- **Job:** straight track for two open linear ball bushes, 10 mm bore, that carry one side of a sliding table.
- **Load:** up to about 220 N per bush, up or down, with 74 N sideways, at any place along the stroke.
- **Support:** lies in a round seat on a 314 mm long aluminium rib. Five M4 screws come up through the rib at 0, ±65 and ±130 mm from the middle. Their tips reach 5 mm above the shaft's lowest line.
- **Ends:** a cap at each end of the rib has a recess 10.5 mm across and 2.5 mm deep. The shaft must enter both, yet never push a cap off its seat.
- **Surroundings:** workshop dust, greased, 5 to 60 °C.
- **Quantity:** 400 a year.

Balls roll directly on this surface, so it must be hard, round and smooth. Ground and hardened 10 mm bar is sold that way; I only saw it, face it and tap it.

The recess floors are 314 + 2 × 2.5 = 319 mm apart. At 318 mm the shaft enters each cap by 2 mm and keeps 0.5 mm of play at each end, so the caps still seat on the barrel.

The tap would not survive the hard skin. Each hole therefore starts with a 4.2 mm drilling, so that the M4 thread is cut in the softer core. The skin of such bar can be 1 mm thick, but a drilling 1 mm deep at the shaft's lowest line would be too shallow: the surface curves away, and at the drilling's sides it would cut through only 0.5 mm of skin. The drilling therefore goes 1.6 mm deep, which clears at least 1 mm of skin all round and leaves the screws 3.4 mm of thread. The thread ends 6.2 mm deep and the drill at 7.4 mm, so the ball track opposite stays whole. The ends have 0.5 mm chamfers, which let the bushes on without hurting their seals.

CAD program (build123d, mm):

```python
"""Guide shaft."""

import math
from collections import namedtuple
from build123d import *

Tapped = namedtuple("Tapped", "d pitch thread drill depth")
DRILL_TIP = math.tan(math.radians(20))  # point of a 140 degree drill, per mm of radius
LEAD = 0.3
BARREL_L = 314
SHAFT_D = 10
SHAFT_IN_CAP = 2
SHAFT_L = BARREL_L + 2 * SHAFT_IN_CAP
SHAFT_CHAMFER = 0.5
SHAFT_SCREW_X = [65 * k for k in range(-2, 3)]  # from below
SHAFT_TAP = Tapped(4, 0.7, 6.2, 3.3, 7.4)
SKIN_D, SKIN_DEEP = 4.2, 1.6  # opens the hard skin for the tap; deep enough at the lowest line to clear 1 of skin at the sides too


def facing(at, way):
    """A place whose z points along way: out of the mouth of a hole, or up a screw."""
    return Plane(origin=at, z_dir=way).location


def mouths(points, way):
    return Locations(*[facing(p, way) for p in points])


def turned(profile, axis=Axis.Z):
    """A solid of revolution from (radius, place along the axis)."""
    with BuildPart() as body:
        with BuildSketch(Plane.XZ):
            Polygon(*(profile if axis == Axis.Z else [(x, r) for r, x in profile]), align=None)
        revolve(axis=axis)
    return body.part


def hole(*steps, lead=0.0, point=False):
    """A hole down from each current location, in steps of (diameter, depth), with a lead-in and a drill's point if asked for."""
    r = steps[0][0] / 2
    profile, level = [(0, 0), (r + lead, 0)], -lead
    for d, depth in steps:
        profile += [(d / 2, level)] * bool(level) + [(d / 2, -depth)]
        level = -depth
    add(turned(profile + [(0, level - point * steps[-1][0] / 2 * DRILL_TIP)]), mode=Mode.SUBTRACT)


def tapped(t, lead=LEAD):
    blind = t.depth > t.thread
    hole((t.d, t.thread), *[(t.drill, t.depth)] * blind, lead=lead, point=blind)


with BuildPart() as shaft:
    Cylinder(SHAFT_D / 2, SHAFT_L, rotation=(0, 90, 0))
    chamfer(shaft.edges().filter_by(GeomType.CIRCLE), SHAFT_CHAMFER)
    with mouths([(x, 0, -SHAFT_D / 2) for x in SHAFT_SCREW_X], (0, 0, -1)):
        tapped(SHAFT_TAP, lead=0)
        hole((SKIN_D, SKIN_DEEP), point=True)

result = shaft.part
```
